- Needed: the front wall of a thermal camera's outdoor pod, 100 a year.
- Datum: the centre of the pod tube's end face.
- Tube: 100 mm square outside, 94 inside, corner radii 10 and 7. A 1.5 mm cord seals the joint.
- Four M4 tie rods, 40 mm either side and 40 up and down, come from behind and pull this part on. Water must not get in along them.
- Window: germanium, 38 mm across and 3 thick, centred 5 below the datum.
- Lens: its glass is 26 mm across, on the window's axis, and ends 4 mm behind the datum.
- A stick-on heating ring, 46 mm inside and 54 outside, needs a flat seat behind the window.
- Daylight sensor: 8 mm across and 11 long, 32 above the datum, looking forward.
- Rain, hose jets, frost.

The plate is milled from 6061, which also carries the heater's warmth to the window. It is 8 mm thick, with a 3 mm spigot 93.4 square that centres it in the tube with 0.3 mm of play. Together they make 11 mm, so the daylight sensor ends flush at both faces of its 8.1 mm hole.

Round the spigot runs a groove 2 wide and 1.1 deep, which lets the plate squeeze the cord by 0.4 and then bear on metal.

The window lies in a seat 38.6 across and 3 deep, flush with the face, so no water stands on its rim. Behind it a 30 mm opening leaves a ledge of 4.3 mm for the silicone, and is wider than the lens's glass.

The tie rods' threads are blind. Their holes go 8.6 mm into the 11, so 2.4 mm of metal stays in front and nothing can leak along a thread. The outer edge is rounded by 2 mm.

The part in build123d (millimetres):

```python
"""Thermal front."""

from build123d import *

Z = Vector(0, 0, 1)
SIDES = (-1, 1)
ON_BASE = (Align.CENTER, Align.CENTER, Align.MIN)
POD = 100
POD_WALL = 3
POD_CORNER = 10
POD_PLATE = 8
POD_SPIGOT = 3
POD_PLAY = 0.3
CORD_GROOVE = 2
CORD_DEPTH = 1.1
TIE_RODS = 80
THERMAL_Y, THERMAL_WINDOW, LIGHT_SENSOR_Y, LIGHT_SENSOR_D, GLASS = -5, 38, 32, 8, 3
PITCH = {3: 0.5, 4: 0.7, 5: 0.8, 6: 1, 8: 1.25}


def corners_of(length, width, z=0, centre=(0, 0)):
    """The four points of a rectangular hole pattern."""
    return [(centre[0] + a * length / 2, centre[1] + b * width / 2, z) for a in SIDES for b in SIDES]


def facing(points, way):
    return [Plane(p, z_dir=way).location for p in points]


def rounds(points, way, diameter, length, mode=Mode.ADD):
    with Locations(*facing(points, way)):
        Cylinder(diameter / 2, length, align=ON_BASE, mode=mode)


def holes(points, way, diameter, depth):
    rounds(points, way, diameter, depth, Mode.SUBTRACT)


def tapped(points, way, size, depth, blind=True):
    holes(points, way, size, depth)
    if blind:
        holes(points, way, size - PITCH[size], depth + 3 * PITCH[size])


def round_spigot(grow=0):
    """The outline of a pod plate's spigot, or a line so far outside it."""
    with BuildSketch() as shape:
        RectangleRounded(*[POD - 2 * (POD_WALL + POD_PLAY - grow)] * 2, POD_CORNER - POD_WALL + grow)
    return shape.sketch


def pod_plate():
    """An end plate with a spigot for the tube, and round that the groove of an O-ring; it bears on z = 0."""
    with BuildPart() as plate:
        with BuildSketch():
            RectangleRounded(POD, POD, POD_CORNER)
        extrude(amount=POD_PLATE)
        fillet(plate.edges().group_by(Axis.Z)[-1], 2)
        extrude(round_spigot(CORD_GROOVE) - round_spigot(), amount=CORD_DEPTH, mode=Mode.SUBTRACT)
        extrude(round_spigot(), amount=-POD_SPIGOT)
    return plate.part


def pod_front(height, seat, depth, opening):
    with BuildPart() as front:
        add(pod_plate())
        tapped(corners_of(TIE_RODS, TIE_RODS, -POD_SPIGOT), Z, 4, 6.5)
        holes([(0, height, POD_PLATE)], -Z, seat, depth)
        holes([(0, height, POD_PLATE)], -Z, opening, POD_PLATE + POD_SPIGOT)
    return front.part


with BuildPart() as front:
    add(pod_front(THERMAL_Y, THERMAL_WINDOW + 0.6, GLASS, THERMAL_WINDOW - 8))
    holes([(0, LIGHT_SENSOR_Y, POD_PLATE)], -Z, LIGHT_SENSOR_D + 0.1, POD_PLATE + POD_SPIGOT)

result = front.part
```
